- In a slide scanner, a fork carries the slide tray forward to a narrow slot. This part must let the fork pass only when it is centred sideways, and stop it otherwise.
- Datum: deck seat z = 0, middle x = 0, y rearward.
- Fork: outer faces x ±58, arms 13 wide, z 53 to 65. It can stand from -24.5 to +40.5 mm off centre and arrives from behind with up to 550 N.
- Deck: seats outside two 1 mm shoulders at x ±73, 9 mm thick there and tapped M5 through at (±85, 0).
- A turning coupling, 16 mm across, runs front to back underneath at x 40, z 23.
- Carries a backlight on z 43, M3 at (±49, 5), and an upright M4 x 0.5 sensor at (26, -4).
- Room: y -11 to +18; tray parts pass above z 63.
- 60 a year, indoors.

Two horns with a gap between them do the job without a sensor or a latch. The gap is 117 mm, so the 116 mm fork has 0.5 mm a side. The horns reach out to x ±93. With the fork 40.5 mm off centre its arm begins at 85.5, so 7.5 mm still catches. They end at z 62, which gives 9 mm of contact in height and stays under the tray parts.

I mill it from aluminium, 20 mm deep. If one leg takes the whole 550 N at z 57, the moment is 31 N m. Over the 10 mm from screw to edge that is 3.1 kN, which one preloaded M5 holds. The two M5 screws run down inside the horns in deep counterbores.

The arch underneath is at z 33, 2 mm over the coupling. The legs fit over the deck's shoulders with 0.05 mm a side, which centres the gate. The 10 mm web above takes the backlight's threads and the sensor.

The model, in CadQuery:

```python
"""Gate. Bridges the Y drive. The table's fork passes between its horns only with X centred, and meets them before the tray meets the hood.
The horns are wide enough to catch an arm of the fork at both ends of the X stroke."""

import math
import cadquery as cq

GATE_Y, GATE_T, GATE_HALF, GATE_FOOT, GATE_SCREW_X = 110, 20, 93, 32, 85
GATE_ARCH, GATE_FLOOR, GATE_H, GATE_PLAY = (50, 33), 43, 62, 0.5
LOAD_Y = 181
OVERTRAVEL = 2
RAIL_12 = dict(w=12, h=8, pitch=25, sink=4.5, top=13, gap=3, block_w=27, block_l=34.7, steel_l=21.7, along=15, across=20, tap=3.5)  # MGN12C
Y_RAIL_X = 79
FORK_OUT = 58
TRAY_END = -41
TRIP_X = 26
SLIDE_PITCH = 29
SLIDE_LAST = -21.5
OVERVIEW_XY = (0, 128)
BACKLIGHT_SCREW = (49, -13)
PITCH = {2: 0.4, 3: 0.5, 4: 0.7, 5: 0.8, 6: 1, 10: 1.5}
CLEARANCE = {2: 2.4, 3: 3.4, 4: 4.5, 5: 5.5, 6: 6.6}
COUNTERBORE = {3: 6.5, 4: 8, 5: 9.5, 6: 11}


def tan(angle):
    return math.tan(math.radians(angle))


def both(size, middle=0):
    return middle - size, middle + size


def tapped(size, depth):
    """The room of a tapped hole that runs down from z = 0, with its drill point."""
    thread, drill = size / 2, (size - PITCH[size]) / 2
    end = depth + 2 * PITCH[size]
    return (
        cq.Workplane("XZ")
        .polyline([(0, 0), (thread, 0), (thread, -depth), (drill, -depth), (drill, -end), (0, -end - drill / tan(59))])
        .close()
        .revolve(360, (0, 0, 0), (0, 1, 0))
    )


RAIL_SHOULDER = Y_RAIL_X - RAIL_12["w"] / 2
GATE_SCREWS = [(x, 0) for x in both(GATE_SCREW_X)]
BACKLIGHT_SCREWS = [(x, OVERVIEW_XY[1] - GATE_Y + BACKLIGHT_SCREW[1]) for x in both(BACKLIGHT_SCREW[0], OVERVIEW_XY[0])]  # on the gate
TRIP_MAGNET = (TRIP_X, SLIDE_LAST - SLIDE_PITCH / 2)
SWITCH_SEAT = TRIP_X, LOAD_Y + OVERTRAVEL + TRAY_END + TRIP_MAGNET[1] - GATE_Y  # under that magnet when the tray is home at loading

leg, gap = RAIL_SHOULDER + 0.05, FORK_OUT + GATE_PLAY
half = [GATE_ARCH, (leg, 12), (leg, 0), (GATE_HALF, 0), (GATE_HALF, GATE_H), (gap, GATE_H), (gap, GATE_FLOOR)]
gate = (
    cq.Workplane("XZ")
    .polyline(half + [(-x, z) for x, z in reversed(half)])
    .close()
    .extrude(GATE_T / 2, both=True)
    # the corners of the arch, the legs and the floor between the horns
    .edges("|Y")
    .edges(cq.selectors.BoxSelector((-leg - 1, -1, 5), (leg + 1, 1, GATE_FLOOR + 1)))
    .fillet(3.5)
)
gate = (
    gate.copyWorkplane(cq.Workplane("XY", origin=(0, 0, GATE_H)))
    .pushPoints(GATE_SCREWS)
    .cboreHole(CLEARANCE[5], COUNTERBORE[5], GATE_H - GATE_FOOT)
)
for x, y in BACKLIGHT_SCREWS:
    gate = gate.cut(tapped(3, 7).translate((x, y, GATE_FLOOR)))
gate = (
    gate.copyWorkplane(cq.Workplane("XY", origin=(0, 0, GATE_FLOOR)))
    .pushPoints([SWITCH_SEAT])
    .hole(4, GATE_FLOOR - GATE_ARCH[1])
)

result = gate
```
